Between a 30-tooth pinion and a 45-tooth wheel, both module 2 and 10 mm wide on shafts 141 mm apart, a robot's wrist needs a gear that passes the motion on. It turns on a 12 × 28 × 8 ball bearing, which sits on a fixed pin on the line between the shafts, 63 mm from the pinion's. A circlip holds the bearing's inner ring, and the pin has a 30 mm collar 2.4 mm below the bearing. Nothing else may be needed to keep the gear in place. Each mesh carries up to 415 N, in grease. We need 800 a year.

With 63 mm to the pinion's shaft, the gear has 63 − 30 = 33 teeth, which also fits the wheel at 78 mm. It is 10 mm wide, like its partners. The flanks see 475 × √(415 / (10 × 60) × (1 + 30/33)) = 550 MPa against the 700 that tempered 42CrMo4 bears. So it is turned from bar as sold and hobbed last, without hardening or tooth grinding.

The bearing's seat is ground 0.01 mm under 28 mm for a light press, and is 8 mm deep. Below it a lip 2 mm thick closes the bore to 24 mm. The lip lies under the bearing's outer ring, so the gear cannot climb off. The pin's collar is wider than the lip's bore and 0.4 mm below it, so the gear cannot drop off either.

The model, in build123d:

```python
"""Idler."""

import math
from collections import namedtuple
from build123d import *

Z = Vector(0, 0, 1)
UP = (Align.CENTER, Align.CENTER, Align.MIN)
DOWN = (Align.CENTER, Align.CENTER, Align.MAX)
PITCH = {3: 0.5, 4: 0.7, 5: 0.8, 6: 1, 8: 1.25, 10: 1.5, 12: 1.75, 16: 2, 20: 2.5}
Gear = namedtuple("Gear", "module teeth start end hardened", defaults=(False,))
Turned = namedtuple("Turned", "outside inside grooves leads", defaults=((), (), (0, 0)))  # steps along z and grooves in the bore, each (diameter, from, to); how deep the ends are coned for a seal


def polar(radius, angle):
    return radius * math.cos(math.radians(angle)), radius * math.sin(math.radians(angle))


REAM_STOCK = 0.3
CHAMFER = 0.5
LEAD_SLOPE = 3  # a cone that leads a seal's lip on is so many times as long as it is deep: 18 degrees
BACKLASH, DISTORTION = 0.05, 0.1  # each gear's share, and what is added if it is hardened after cutting
RING_GRIP = 0.01
TRANSFER = dict(pinion=Gear(2, 30, 7, 17), idler=Gear(2, 33, 0, 10), wheel=Gear(2, 45, 7, 17))
IDLER = Turned([(70, 0, 10)], [(24, 0, 2), (28 - RING_GRIP, 2, 10)])


def drill_size(holes):
    """The stock drill that goes before a tap or a reamer."""
    if holes.kind not in ("tap", "ream"):
        return holes.d
    core = holes.d - (REAM_STOCK if holes.kind == "ream" else holes.pitch or PITCH[holes.d])
    return round(core, 1) if core < 13 else round(core * 2) / 2


def drilled_depth(holes):
    """How far the drill's full diameter goes: past the thread or the reamed length."""
    return holes.depth + {"tap": 2.5 * (holes.pitch or PITCH.get(holes.d, 0)), "ream": 1.5}.get(holes.kind, 0) * (not holes.through)


def drill(*patterns):
    """Holes; a blind one ends in its drill's point."""
    cutters = []
    for h in patterns:
        r, deep = h.d / 2, drilled_depth(h)
        core, full = drill_size(h) / 2, deep if h.kind == "ream" else h.depth
        if h.through or h.kind == "flat":
            end = [(r, -h.depth - h.through), (0, -h.depth - h.through)]
        else:
            end = list(dict.fromkeys([(r, -full), (core, -full), (core, -deep), (0, -deep - 0.6 * core)]))
        cutter = Solid.revolve(Face(Wire.make_polygon([(u, 0, v) for u, v in [(0, 1), (r, 1), *end]])), 360, Axis.Z)
        cutters += [cutter.moved(h.face.location * Pos(*p)) for p in h.points]
    add(cutters, mode=Mode.SUBTRACT)


def spin(face, points, radii=None, mode=Mode.ADD):
    """An outline of (radius, height) turned about the face's normal; radii rounds some of its corners."""
    with BuildSketch() as outline:
        Polygon(*points, align=None)
        for corner, radius in (radii or {}).items():
            fillet(outline.vertices().sort_by_distance((*points[corner], 0))[0], radius)
    add(Solid.revolve(Plane.XZ * outline.face(), 360, Axis.Z).moved(face.location), mode=mode)


def boss(face, d, height, mode=Mode.ADD):
    """A cylinder from the face: outward, or inward with a negative height."""
    with Locations(face):
        Cylinder(d / 2, abs(height), align=UP if height > 0 else DOWN, mode=mode)


def step_line(steps, side, edge=CHAMFER, leads=(0, 0)):
    """(radius, z) along steps with their edges chamfered; side is 1 outside and -1 in a bore."""
    points = []
    for k, (d, start, end) in enumerate(steps):
        for z, way, other in ((start, 1, k - 1), (end, -1, k + 1)):
            rise = side * (d - steps[other][0]) / 2 if 0 <= other < len(steps) else d
            if side < 0 and d < 25 and 0 <= other < len(steps):  # a drilled step stays sharp
                rise = 0
            c = min(edge, 0.3 * (end - start), rise / 2)
            lead = 0 if 0 <= other < len(steps) else leads[way < 0]
            points += [(d / 2 - side * (lead or c), z), (d / 2, z + way * (LEAD_SLOPE * lead or c))][::way] if rise > 0 else [(d / 2, z)]
    return points


def turn(shape):
    outside = step_line(shape.outside, 1, leads=shape.leads)
    spin(Plane.XY, outside + (step_line(shape.inside, -1) or [(0, outside[0][1]), (0, outside[-1][1])])[::-1])
    for d, start, end in shape.grooves:
        boss(Plane.XY.offset(start), d, end - start, Mode.SUBTRACT)


def backlash(gear):
    return round(BACKLASH + DISTORTION * gear.hardened, 2)


def cut_teeth(gear):
    """Involute teeth of 20 degrees, with a tooth on +x."""
    m, pitch = gear.module, gear.module * gear.teeth / 2
    base, root = pitch * math.cos(math.radians(20)), pitch - 1.25 * m
    roll = lambda r: math.tan(a := math.acos(min(base / r, 1))) - a
    flank = lambda r, side: polar(r, side * math.degrees((math.pi * m / 2 + backlash(gear)) / (2 * pitch) + roll(r) - roll(pitch)))
    foot = max(base, root + 0.45 * m)
    with BuildSketch() as gap:
        with BuildLine():
            for side in (1, -1):
                ThreePointArc(flank(foot, side), flank(pitch, side), flank(pitch + 1.1 * m, side))
            Line(flank(pitch + 1.1 * m, 1), flank(pitch + 1.1 * m, -1))
            half = flank(foot, 1)[1]
            Polyline(flank(foot, 1), (root + 0.12 * m, half - 0.14 * m), (root, half - 0.36 * m), (root, 0.36 * m - half), (root + 0.12 * m, 0.14 * m - half), flank(foot, -1))
        make_face()
    cutter = Solid.extrude(Pos(0, 0, gear.start) * gap.face(), Z * (gear.end - gear.start))
    add([Rot(0, 0, (k + 0.5) * 360 / gear.teeth) * cutter for k in range(gear.teeth)], mode=Mode.SUBTRACT)


def hub_keyway(key, bore, start, end):
    with Locations((0, 0, start)):
        Box(bore / 2 + key.hub_depth, key.width, end - start, align=(Align.MIN, Align.CENTER, Align.MIN), mode=Mode.SUBTRACT)


def keyway_run(shape):
    """A blind keyway ends in the groove at the bore's floor, where the chips break off."""
    bore, start, end = shape.inside[0]
    return bore, start, end - 2 * bool(shape.grooves)


shape = IDLER
gear = TRANSFER["idler"]
key = None
holes = ()

with BuildPart() as wheel:
    turn(shape)
    cut_teeth(gear)
    if key:
        hub_keyway(key, *keyway_run(shape))
    if holes:
        drill(*holes)

result = wheel.part
```
